This core of a turbomolecular pump holds the motor, carries the blade stack and leads pumped gas to the backing port. Datum: underside and axis; angles from the front, rightward.
- Motor stator 60 × 24 mm at z 14–38: tight to 80 °C, sheds 200 W; oil drains past.
- Water jacket, bore 100 mm, z 0–30.
- Base plate below: 59.85 mm spigot, three M4 on 82 mm from 60°.
- Bearing housing at z 75: 55.94 mm spigot, four M4 on 66 mm from 15°.
- Blade stack (height ±0.62 mm) on z 84, its rim bore 112.1 mm; envelope bore 114 mm.
- Six M5 screws pass on 126 mm from 30°.
- At z 54: M22 × 1 backing stub at 60°, six-pin socket at −60°. M4 earth at −81°, z 60.
- Nameplate at z 54: two 2 mm drive rivets at −24° and 34°.
- The oil space breathes into the backing port.
- Vacuum-tight, no paint or zinc plating; up to 2.9 kg.
- 600 a year.

The body must carry 200 W from motor to water jacket and stay under 2.9 kg. Its 0.68 L weighs 1.8 kg in 6061-T6; in steel it would weigh 5.4 kg. It is turned, then its ports are milled and drilled.

The motor bore is 59.91 mm, 0.09 mm tight. From 20 to 80 °C the aluminium outgrows the iron by 60 × 60 × 11.4 × 10⁻⁶ = 0.04 mm, so 0.05 mm remains. A shoulder at z 38 stops the stator. Two 12 mm oilways reach 3 mm beyond the bore and let oil fall past the iron.

Gas collects in a 106 mm recess and leaves through a 28 × 12 mm slot to the backing port. The 3 mm breather slopes 10° down toward the motor, so oil runs back.

The envelope's O-ring sits round the 113.9 mm spigot, where the stack's height error cannot change its squeeze. Flats 66.5 mm from the axis seat the socket and give the backing port a square mouth.

The part in build123d (millimetres):

```python
"""Body."""

from math import radians, tan
from build123d import *

OD = 138
EDGE = 0.4
LEAD_IN, LEAD_SLOPE = 1.5, tan(radians(30))  # where a bore slides over an O-ring
SLIP = 0.06
SHRINK = 0.03
CLEAR = {3: 3.4, 4: 4.5, 5: 5.5, 6: 6.6}  # clearance holes
TAPPED = {3: 10, 4: 10, 5: 11, 6: 12}  # depths of blind threads
RUN_OUT = 3  # tap drills go so much deeper
CORE = {3: 2.5, 4: 3.3, 5: 4.2, 6: 5}
GLAND = 1.5
GLAND_W = 3
FINE = 1
RELIEF_W = 2
BASE_PCD = 82
BASE_SEAL = 68
BODY_H = 75
BAND_H = 30
PORT_Z = 54
FLAT_R = 66.5
BORE, SPIGOT_H, RECESS_D, TIE_PCD = 114, 9, 106, 126  # bore of envelope
LAND_FIT, SPIGOT_SEAL_Z = 0.1, BODY_H + 4.5
LINER_BORE = 100
DUCT_R, DUCT_W, DUCT_L, BREATHER_D, BREATHER_L, BREATHER_TILT = 45.5, 12, 28, 3, 14, 10
OILWAY_D, OILWAY_PCD, OILWAY_H, CAVITY_D = 12, 54, 48, 56
PLATE_ANGLE = 5
PLATE_T = 0.5
RIVET_ANGLE = 29
RIVET_D = 2
RIVET_L = 4
KF25 = (40, 26.2, 24, 17.5)
FORE_ANGLE = 60
FORE_SPOT = 38
FORE_LAND, FORE_THREAD, FORE_THREAD_L, FORE_DEPTH = 6, 22, 9, 26
SOCKET_ANGLE = -60
SOCKET_PITCH = 23
POCKET_W = 32
POCKET_R = 3.5
SOCKET_BORE = 18
SOCKET_GLAND = 23.5
EARTH_ANGLE = -81
EARTH_R = 68.5
EARTH_Z = 60
EARTH_SPOT = 9
NEST_D = 112
NEST_H = 1.6
MOTOR_D = 60
MOTOR_L = 24
MOTOR_Z = 14
MOTOR_SEAT = MOTOR_D - 3 * SHRINK  # still tight with the body at 80 C
HOUSING_PCD = 66
FLIP = Rot(180, 0, 0)
CUT = Mode.SUBTRACT


def up(z):
    return Pos(0, 0, z)


def port(angle, r, z):
    """A place on the pump's side: z points outward, y up."""
    return Rot(0, 0, angle) * Pos(0, -r, z) * Rot(90, 0, 0)


def around(pcd, count, start=0):
    return [Rot(0, 0, start + k * 360 / count) * Pos(0, -pcd / 2) for k in range(count)]


TIES = around(TIE_PCD, 6, 30)
BASE_SCREWS = around(BASE_PCD, 3, 60)
HOUSING_SCREWS = around(HOUSING_PCD, 4, 15)
OILWAYS = around(OILWAY_PCD, 2)
SOCKET_HOLES = [Pos(x * SOCKET_PITCH / 2, y * SOCKET_PITCH / 2) for x, y in ((-1, 1), (1, 1), (1, -1), (-1, -1))]
BREATHER = port(FORE_ANGLE, DUCT_R - DUCT_W / 2, PORT_Z + BREATHER_D) * Rot(-BREATHER_TILT, 0, 0)
RIVET_ANGLES = (PLATE_ANGLE - RIVET_ANGLE, PLATE_ANGLE + RIVET_ANGLE)


def wall(inner, outer, low, high, mode=Mode.ADD):
    """A rectangle of a half section, between two diameters and two heights."""
    with Locations(((inner + outer) / 4, (low + high) / 2)):
        Rectangle((outer - inner) / 2, high - low, mode=mode)


def break_corners(half, size=EDGE):
    """Chamfers the outside corners of a half section, but not those of its lead-ins."""
    face = half.face()
    quadrants = lambda v: sum(face.is_inside((v.X + x, v.Y + y)) for x in (-0.02, 0.02) for y in (-0.02, 0.02))
    sloped = [v for e in half.edges() if 0.1 < abs((e % 0).X) < 0.6 for v in e.vertices()]
    chamfer([v for v in half.vertices() if v.X > size and quadrants(v) == 1 and v not in sloped], size)


def disc(d, low, high, mode=Mode.ADD):
    with Locations((0, 0, (low + high) / 2)):
        Cylinder(d / 2, high - low, mode=mode)


def tapped(size, face, places, side=Pos()):
    """Blind coarse threads, down from a face, or up into it with side=FLIP."""
    with Locations(*[face * place * side for place in places]):
        disc(size, -TAPPED[size], 0, CUT)
        disc(CORE[size], -TAPPED[size] - RUN_OUT, 0, CUT)


def face_gland(seal, low):
    with BuildSketch(Plane.XZ, mode=Mode.PRIVATE) as half:
        wall(seal, seal + 2 * GLAND_W, low, low + GLAND)
    revolve(half.sketch.faces(), Axis.Z, mode=CUT)


top = BODY_H + SPIGOT_H
with BuildPart() as body:
    with BuildSketch(Plane.XZ) as half:
        wall(CAVITY_D, LINER_BORE - SLIP, 0, BAND_H)
        wall(CAVITY_D, BORE - LAND_FIT, BODY_H, top - NEST_H)
        wall(CAVITY_D, NEST_D, BODY_H, top)
        wall(CAVITY_D, OD, BAND_H, BODY_H)
        wall(0, RECESS_D, BODY_H, top, CUT)
        wall(0, MOTOR_SEAT, 0, MOTOR_Z + MOTOR_L, CUT)
        break_corners(half)
        wall(BORE - 2 * GLAND, BORE, SPIGOT_SEAL_Z - GLAND_W / 2, SPIGOT_SEAL_Z + GLAND_W / 2, CUT)
    revolve(axis=Axis.Z)
    face_gland(BASE_SEAL, 0)
    with Locations(*OILWAYS):
        disc(OILWAY_D, 0, OILWAY_H, CUT)
    # Foreline: duct from the deck, port, and the breather of the oil space, which slopes so that oil runs back
    with BuildSketch(Plane.XY.offset(PORT_Z)), Locations(*around(2 * DUCT_R, 1, FORE_ANGLE)):
        SlotOverall(DUCT_L, DUCT_W)
    extrude(amount=BODY_H - PORT_Z, mode=CUT)
    with Locations(port(FORE_ANGLE, FLAT_R, PORT_Z)):
        disc(FORE_SPOT, 0, OD, CUT)
        disc(KF25[2], -FORE_LAND, 0, CUT)
        disc(FORE_THREAD, -FORE_LAND - FORE_THREAD_L - RELIEF_W, 0, CUT)
        disc(FORE_THREAD - FINE, -FORE_DEPTH, 0, CUT)
        Cone(KF25[2] / 2, KF25[2] / 2 + 2 * LEAD_SLOPE * LEAD_IN, 2 * LEAD_IN, mode=CUT)
    with Locations(BREATHER):
        disc(BREATHER_D, -BREATHER_L, 1, CUT)
    seat = port(SOCKET_ANGLE, FLAT_R, PORT_Z)
    with BuildSketch(seat):
        RectangleRounded(POCKET_W, POCKET_W, POCKET_R)
    extrude(amount=OD, mode=CUT)
    with Locations(seat):
        disc(SOCKET_GLAND, -GLAND, 0, CUT)
        disc(SOCKET_BORE, -FLAT_R, 0, CUT)
    tapped(3, seat, SOCKET_HOLES)
    earth = port(EARTH_ANGLE, EARTH_R, EARTH_Z)
    with Locations(earth):
        disc(EARTH_SPOT, 0, OD, CUT)
    tapped(4, earth, [Pos()])
    with Locations(*[port(a, OD / 2, PORT_Z) for a in RIVET_ANGLES]):
        disc(RIVET_D, -RIVET_L - PLATE_T, 0, CUT)
    with Locations(*TIES):
        disc(CLEAR[5], BAND_H, BODY_H, CUT)
    tapped(4, up(BODY_H), HOUSING_SCREWS)
    tapped(4, up(0), BASE_SCREWS, FLIP)

result = body.part
```
